Eight battery cells stand in a row with foam pads between them, and a plate at each end must keep 2 kN on the row and tie it to the housing; 160,000 plates are needed a year. Two closed steel straps, 15.9 mm wide and 0.8 mm thick, run round the row and both plates, with their middles 16 and 74 mm above the plate's foot; they are pushed on from above and below while the row is in a press, and must not touch the row, which is 161 mm wide with its insulation. The last pad presses over 152 mm of width, and the housing wall is 17 mm from it. Two upright M6 bolts, 66 mm to either side of the middle and 7 mm from the pad, clamp the plate to the housing, and a plastic carrier rests 90 mm above the foot, held by one M4 screw in the middle.

The bolts run the plate's full height, so their channels can be part of a constant section: the plate is a 90 mm length of aluminium 6063-T6 extrusion, 14 mm thick.

It bends like a beam between the straps' legs. Half the load, 1,000 N, acts 44 mm from the middle of the pad's half, and 44,000 N mm / 2,390 mm³ is 18 MPa. Eight chambers take out about a third of the metal where it carries little. The middle stays solid for the M4 thread.

A width of 163 mm keeps the straps 1 mm clear of the row on each side. The outer corners have a 5 mm radius, so that the straps are not kinked.

Two beads, 0.3 mm high, run up the outer face. The straps slide over them in the press, then drop into 16.2 mm slots milled across them, and cannot creep off. The bolt channels are 7.2 mm wide, which lets the plate shift a little as the straps stretch.

The model, in CadQuery:

```python
"""End plate. The straps pass over its two beads while the stack is in the press, and then lie in slots across them."""

import cadquery as cq

FILM = 0.5
TAP_DEPTH = {4: 11, 5: 12, 6: 13}
CELL = (50, 160, 115.5)
STRAP_PLAY, BOLT_CHANNEL = 1, 7.2  # between strap and side sheet; room for the straps' stretch
END = (14, CELL[1] + 2 * (FILM + STRAP_PLAY), 90)
END_R = 5
BOLT_Y = 66
STRAP_W = 15.875
STRAP_IN = 8
STRAPS_Z = (STRAP_IN, END[2] - STRAP_IN - STRAP_W)
BEAD, BEAD_Y, STRAP_SLOT = (0.3, 4), 41.5, 16.2


def extrusion():
    """The extrusion, +x outward: eight chambers, and two channels for the stack's bolts."""
    t, w, length = END
    body = (
        cq.Workplane("XY")
        .rect(t, w)
        .extrude(length)
        .edges("|Z and >X")
        .fillet(END_R)
        .edges("|Z and <X")
        .fillet(0.5)
    )
    beads = (
        cq.Workplane("XY")
        .pushPoints([(t / 2 + BEAD[0] - 1, s * BEAD_Y) for s in (-1, 1)])
        .slot2D(BEAD[1], 2, 90)
        .extrude(length)
    )
    chambers = (
        cq.Workplane("XY")
        .pushPoints([(0, side * y) for side in (-1, 1) for y in (13, 32, 51)])
        .rect(t - 6, 16)
        .extrude(length)
        .edges("|Z")
        .fillet(1.5)
    )
    end_chambers = (
        cq.Workplane("XY")
        .pushPoints([(-0.5, side * 75.5) for side in (-1, 1)])
        .rect(t - 7, 5)
        .extrude(length)
        .edges("|Z")
        .fillet(1.5)
    )
    channels = (
        cq.Workplane("XY")
        .pushPoints([(0, -BOLT_Y), (0, BOLT_Y)])
        .circle(BOLT_CHANNEL / 2)
        .extrude(length)
    )
    return body.union(beads).cut(chambers).cut(end_chambers).cut(channels)


t, w, length = END
strap_slots = (
    cq.Workplane("YZ", origin=(t / 2, 0, 0))
    .pushPoints([(0, z + STRAP_W / 2) for z in STRAPS_Z])
    .rect(w, STRAP_SLOT)
    .extrude(BEAD[0])
)
tap_hole = cq.Workplane("XY", origin=(0, 0, length)).circle(4 / 2).extrude(-TAP_DEPTH[4])

result = extrusion().cut(strap_slots).cut(tap_hole)
```
